- Lines the left end of a gas grill's firebox and leads fat from there into the water pan.
- Datum: centre of the firebox at its lower edge. Sizes in mm; x is measured toward the left end, y front to back.
- The end wall's top flange ends at x = 581, with its top at z = 255.
- Front and rear inner walls have fire faces at y = ±215 up to z = 182. They lean out to ±253 at z = 242, then run nearly level to ±272, with the panels' lips above them from ±268.5.
- Grates reach x = 578.6 and must lift out freely.
- A 12 mm pilot tube runs front to back at x = 537, z = 113.
- The pan's end wall has its inner face at x = 492.8, with its rim at z = -63.
- A guide above the pan's end reaches in to x = 480, with its top at z = -46.5, from y = -82 to y = 239.
- Food must not slide off the grate's end.
- It carries no load but its own weight. Flame heat, fat and detergent.
- Yearly need: 1,200.

Fat that reaches the end of the firebox has to travel almost 90 mm inward before it can drop into the pan. The liner therefore stands upright beside the grates and folds into a 45 degree chute at z = 107. The chute ends at x = 474, about 19 mm inside the pan's end wall, and passes well below the pilot tube. The pan's guide sets its run of 107 mm. With a run of 101 mm, the lowest edge would stand right over the guide's inner edge, and part of the fat would drip onto the guide and cake there; at 107 mm, fat drops 6 mm clear of the guide.

The upright part's fire face is at 579.8 mm, which leaves the grates 1.2 mm. Its edges follow the inner walls, so that they can be welded along the joint. The top runs 8 mm above the end wall's flange as a low guard for food, with 3 mm corner radii.

One bend makes the piece. It is laser cut and folded from 1.2 mm stainless 304; with no load to carry, it needs no thicker sheet.

The model, in CadQuery:

```python
"""Left liner. The origin is on its outer face, 581 mm left of the firebox's centre, and x points inward, toward the fire."""

from math import radians, sqrt, tan
import cadquery as cq

T = 1.2
Y = 293.5
BOX_H = 255
RIM = 25
END_TOP_Y = Y - RIM - 0.5
FIN = 8
CHUTE_H, CHUTE_RUN = 107, 107                   # the liners slope in over the pan, and end 6 past its guides
WALL_Y = 215
SHED_H = 182
LEDGE_Y, LEDGE_H, LEDGE_FALL = 253, 242, 5      # the grate ledges' inner edge; they fall toward the fire


def ledge_height(y):
    return LEDGE_H + (y - LEDGE_Y) * tan(radians(LEDGE_FALL))


# the folded sheet: chute and wall, with the bend's inside radius equal to T
bend_h = CHUTE_H + T * tan(radians(22.5))
sheet = (
    cq.Workplane("XZ")
    .polyline([
        (CHUTE_RUN, CHUTE_H - CHUTE_RUN),
        (0, CHUTE_H),
        (0, SHED_H),
        (T, SHED_H),
        (T, bend_h),
        (CHUTE_RUN + T / sqrt(2), CHUTE_H - CHUTE_RUN + T / sqrt(2)),
    ])
    .close()
    .extrude(WALL_Y, both=True)
    .edges("|Y").edges(cq.selectors.NearestToPointSelector((T, 0, bend_h))).fillet(T)
    .edges("|Y").edges(cq.selectors.NearestToPointSelector((0, 0, CHUTE_H))).fillet(2 * T)
)

edge = [(WALL_Y, SHED_H), (LEDGE_Y, LEDGE_H), (END_TOP_Y, ledge_height(END_TOP_Y)), (END_TOP_Y, BOX_H + FIN)]
upper = (
    cq.Workplane("YZ")
    .polyline(edge + [(-y, h) for y, h in reversed(edge)])
    .close()
    .extrude(T)
    .edges("|X").edges(">Z").fillet(3)
)

result = sheet.union(upper)
```
